This is the long horizontal member of a welded machine frame. Two carry a floor tray and two a deck plate, at front and rear, and one design should do for all.

- It spans 1,300 mm between 30 mm square uprights and is welded to them.
- The heaviest load is 400 N, spread along the length.
- Measured from the middle, M5 screws enter from above at ±130 and ±590 mm.
- M4 screws enter the rear face at ±140 and ±420 mm, and the front face at +330 mm.
- Two blind pegs of a front panel bear on the front face at -460 and +172 mm; their M4 screws come from behind.
- It may be no wider than the uprights.
- Dry, indoors. Quantity: 800 a year.

Square tube of 30 x 30 x 2 mm matches the uprights and gives flat faces all round for panels. With its ends free, the 400 N would cause 400 x 1,300 / 8 = 65,000 N mm at mid-span. That is about 40 MPa at the drilled section, far below the 235 MPa yield. Free ends would also let it sag 2 mm; fully held ends would cut that to 0.4 mm, and the welds bring it part of the way.

The wall is too thin to tap, so 7.1 mm holes above and 6.1 mm holes at front and rear take rivet nuts. The pegs' screw heads pass 8 mm holes in the rear wall and bear on the front one, through 4.5 mm holes.

It is sawn to length, and drilled through a template only after welding, so that shrinkage over 1.3 m does not shift the pattern. Only a 4 mm vent is drilled before, in the rear wall at +172 mm: the uprights close both ends, and trapped hot air would blow through the last weld. The 8 mm hole there later swallows the vent, with 2 mm to spare all round.

The model, in CadQuery:

```python
"""Cross tube."""

import cadquery as cq

CLEAR = {2.5: 2.9, 3: 3.4, 4: 4.5, 5: 5.5, 6: 6.6}
COUNTERBORE = {2.5: 5.2, 3: 6.2, 4: 8, 5: 9.5, 6: 11}
RIVET_NUT = {4: (6.1, 7), 5: (7.1, 8.5)}  # hole, and length when set


def row(pitch, count):
    """Evenly spaced places about 0."""
    return [pitch * (k - (count - 1) / 2) for k in range(count)]


TUBE = 30
TUBE_WALL = 2
POST_X = 665
INNER_X = POST_X - TUBE / 2
CROSS_HOLE_X = 330
TRAY_HOLES_X = (-590, -130, 130, 590)
REAR_XS = row(280, 4)
SHORT_PEG_XS = (-460, 172)


def bores(plane, d, xs, depth):
    """Cutters of diameter d from the middle of the tube, along the plane's normal."""
    return cq.Workplane(plane).pushPoints([(x, 0) for x in xs]).circle(d / 2).extrude(depth)


def tube(w, h, wall, length, r=3):
    outer = cq.Workplane("XY").box(length, w, h).edges("|X").fillet(r)
    inner = cq.Workplane("XY").box(length, w - 2 * wall, h - 2 * wall).edges("|X").fillet(r - wall)
    return outer.cut(inner)


bar = (
    tube(TUBE, TUBE, TUBE_WALL, 2 * INNER_X)
    .cut(bores("XY", RIVET_NUT[5][0], TRAY_HOLES_X, TUBE))
    .cut(bores("XZ", RIVET_NUT[4][0], [CROSS_HOLE_X], TUBE))
    .cut(bores("XZ", RIVET_NUT[4][0], REAR_XS, -TUBE))
    .cut(bores("XZ", CLEAR[4], SHORT_PEG_XS, TUBE))
    .cut(bores("XZ", COUNTERBORE[4], SHORT_PEG_XS, -TUBE))
)

result = bar
```
